The rear scanner of a warehouse robot looks out through an opening in the tail, and fingers, dust and mop splashes must not get past it into the electronics. In mm from the robot's centre and the floor, the scanner's axis is at x = 316, its head is 72 in diameter up to z = 146 and 62 above z = 170, and its window, z = 146 to 170, needs a clear view of 150 degrees to the rear. Two pillars with M4 threads end at z = 143, at (308, ±82). The body's end is bowed at R1200 and reaches x = 370. Its covers leave an opening of y = ±171 and z = 141 to 174. They can swing 8 mm to each side, so only y = ±163 is always free. The part should come off from above when the scanner is serviced, and it must not reflect the beam. 400 are wanted each year.

The view spreads from the head to nearly the full width that is always free, so the natural shape is a flat fan with floor, roof and two side walls. A closed duct like this cannot be drawn from one sheet. I mould it in black ABS, which also keeps reflection low. The core leaves through the wide mouth.

The mouth is 324 mm wide and 31 mm high outside, with walls of 2 mm, or 1.8 mm in its middle. Floor and roof of the bore taper by 1 degree for the core. At the scanner's axis it is still 25.6 mm high, so the 24 mm window stays fully open. The mouth follows the body's bow, 0.5 mm inside it.

At the narrow end a half-round notch of 38 mm radius leaves 2 mm round the head at the floor and 7 mm at the roof, and the hood lifts off over it. Two ears, 20 mm wide, rest on the pillars outside the side walls and clear of the view. Their holes are 5.5 mm for M4 screws, drilled after moulding, and take up some error in position.

A mouth alone would leave a slot of 9 mm open beside each end, and of 17 mm when the covers swing, which lets a finger in; dust and splashes would pass there and through the gaps under and over the mouth. So the fan ends in a 2 mm flange behind the covers, 8 mm inside the bow, and a straight sleeve with floor, roof and sides goes on from it to the mouth. The flange reaches to y = ±184 and from z = 136 to 179, which is 5 mm past the opening on every side even when the covers swing. The mould parts at this flange, so the sleeve's outside narrows toward the mouth.

Round the flange's edge runs a self-adhesive brush strip, 5 mm wide and 6 mm high, with a film fin in its middle as on sliding windows, which keeps dust and splashes out. It bridges 2.7 to 4.7 mm to the covers, and a swing changes that by 1.2 mm at the ends. How much it drags on the covers is still to be measured.

The gaps of 2 and 7 mm round the head would let dust and splashes in too. Black closed-cell foam, 2 mm thick, is glued round the narrow end from outside and closes them against the scanner. It lies under the floor, over the roof and at the ends of the side walls, there at least 87 degrees from the middle of the view, which needs 75. At those ends it touches the window, and the scanner's maker must be asked whether its check for dirt allows that.

The model, in CadQuery:

```python
"""Scanner hood. A flat fan from the rear scanner's head out through the shell: it leaves 150 degrees of view and lifts off its two pillars. A brush strip on its flange closes the gap to the covers, and foam the gap round the head."""

import math
import cadquery as cq

HALF_L, HALF_W, HEIGHT = 370, 250, 200
BOW_R = 1200  # in plan
SLOT_Z = 146
LINER_WALL = 3
HOOD_Z, HOOD_H, HOOD_HALF_W, HOOD_WALL, HOOD_DRAFT, HOOD_IN = 142, 31.5, 162, 2, 1, 0.5  # the rear scanner's duct, in a notch of the shell
HOOD_THROAT, HOOD_MOUTH = 32, (359, 167)  # its half width at the scanner's axis, and a point that its wall runs to
HOOD_FLANGE, HOOD_FLANGE_Z, HOOD_FLANGE_IN = (368, 43), 136, 8  # behind the covers; a brush strip, 5 wide and 6 high, runs round its edge
HOOD_SLEEVE_X = 345  # the sleeve from flange to mouth is drawn from here, and cut off behind the flange
HOOD_SCREW, HOOD_EAR, HOOD_EAR_X, HOOD_EAR_DRAFT = (308, 82), (20, 3.2), (300, 340), 0.6
CASTER_H = 93
LID_T = 6
SHELF_T = 4
SHELF_Z = CASTER_H + LID_T  # underside of the shelf that the pillars stand on
SHELF_TOP = SHELF_Z + SHELF_T
SCANNER_HEAD = 72
REAR_SCANNER_X = 316
SCANNER_HOLE = SCANNER_HEAD + 4
LINER_POST_H = SLOT_Z - LINER_WALL - SHELF_TOP
CLEAR = {3: 3.4, 4: 4.5, 5: 5.5, 6: 6.6, 8: 9}  # clearance holes
SIDES = (-1, 1)  # left, right


def grid(at, dx, dy):
    """The corners of a hole pattern; a pitch of 0 gives a pair."""
    return [(at[0] + i * dx / 2, at[1] + j * dy / 2) for i in (SIDES if dx else (0,)) for j in (SIDES if dy else (0,))]


def bow_x(y, inset=0):
    """Where the bowed end lies at y."""
    return HALF_L - BOW_R + math.sqrt((BOW_R - inset) ** 2 - y * y)


HOOD_POSTS = grid((HOOD_SCREW[0], 0), 0, 2 * HOOD_SCREW[1])


def holes(points, d):
    """Round cutters over the full height."""
    return cq.Workplane("XY").pushPoints(points).circle(d / 2).extrude(HEIGHT)


def plan(inset):
    """The space behind the body's bowed end, drawn in by inset."""
    x = bow_x(HALF_W, inset)
    return (
        cq.Workplane("XY")
        .moveTo(0, -HALF_W)
        .lineTo(x, -HALF_W)
        .threePointArc((HALF_L - inset, 0), (x, HALF_W))
        .lineTo(0, HALF_W)
        .close()
        .extrude(HEIGHT)
    )


def hood_front():
    """What lies ahead of the flange."""
    return (
        cq.Workplane("XY", origin=(HALF_L, 0, 0))
        .rect(50, 2 * HOOD_HALF_W)
        .extrude(HEIGHT)
        .cut(plan(HOOD_FLANGE_IN))
    )


def hood_fan(wall):
    """The rear scanner's duct from outside, as far as the flange, or its whole bore, which is higher than the scanner's window."""
    (mouth_x, mouth_y), axis = HOOD_MOUTH, REAR_SCANNER_X
    far = 2 * mouth_x - axis, 2 * mouth_y - HOOD_THROAT
    sides, roof = (
        [(x, half - wall - (HALF_L - x) * math.tan(math.radians(HOOD_DRAFT))) for x in (axis, far[0])]
        for half in (HOOD_HALF_W, HOOD_H / 2)
    )
    outline = (
        cq.Workplane("XY")
        .polyline([(axis, -HOOD_THROAT), (far[0], -far[1]), far, (axis, HOOD_THROAT)])
        .close()
    )
    if wall:
        flanks = cq.Workplane("XY").polyline([(x, -y) for x, y in sides] + sides[::-1]).close().extrude(HEIGHT)
        fan = (
            outline.offset2D(-wall)
            .extrude(HEIGHT)
            .union(hood_front())  # here the bore is as wide as the mouth
            .intersect(flanks)
        )
    else:
        fan = outline.extrude(HEIGHT).intersect(plan(HOOD_FLANGE_IN + HOOD_WALL / 2))  # it ends within the flange
    profile = (
        cq.Workplane("XZ", origin=(0, 0, HOOD_Z + HOOD_H / 2))
        .polyline([(x, -z) for x, z in roof] + roof[::-1])
        .close()
        .extrude(HALF_L, both=True)
    )
    return fan.cut(holes([(axis, 0)], SCANNER_HOLE)).intersect(profile)


HOOD_SEAT = SHELF_TOP + LINER_POST_H
HOOD_EAR_T = HOOD_EAR[1] - 2 * (HOOD_EAR_X[1] - HOOD_SCREW[0] - 4) * math.tan(math.radians(HOOD_EAR_DRAFT))  # where pillar and washer bear


def drafted_bar(start, end_x, width, height):
    """A bar along x, centred on start, that narrows toward end_x."""
    length = end_x - start[0]
    slim = 2 * abs(length) * math.tan(math.radians(HOOD_EAR_DRAFT))
    return (
        cq.Workplane("YZ", origin=start)
        .rect(width, height)
        .workplane(offset=length)
        .rect(width - slim, height - slim)
        .loft(ruled=True)
    )


def hood_moulding():
    flange = (
        cq.Workplane("XY", origin=(HALF_L, 0, HOOD_FLANGE_Z + HOOD_FLANGE[1] / 2))
        .box(60, *HOOD_FLANGE)
        .intersect(plan(HOOD_FLANGE_IN))
    )
    # the mould parts at the flange, so the sleeve narrows toward the mouth
    sleeve = drafted_bar(
        (HOOD_SLEEVE_X, 0, HOOD_Z + HOOD_H / 2), HALF_L, 2 * HOOD_HALF_W, HOOD_H
    ).intersect(plan(HOOD_IN))
    hood = flange.union(sleeve).cut(plan(HOOD_FLANGE_IN + HOOD_WALL)).union(hood_fan(0))
    for _, y in HOOD_POSTS:
        hood = hood.union(drafted_bar((HOOD_EAR_X[1], y, HOOD_SEAT + HOOD_EAR_T / 2), HOOD_EAR_X[0], *HOOD_EAR))
    return hood.cut(hood_fan(HOOD_WALL))


result = hood_moulding().cut(holes(HOOD_POSTS, CLEAR[5]))
```
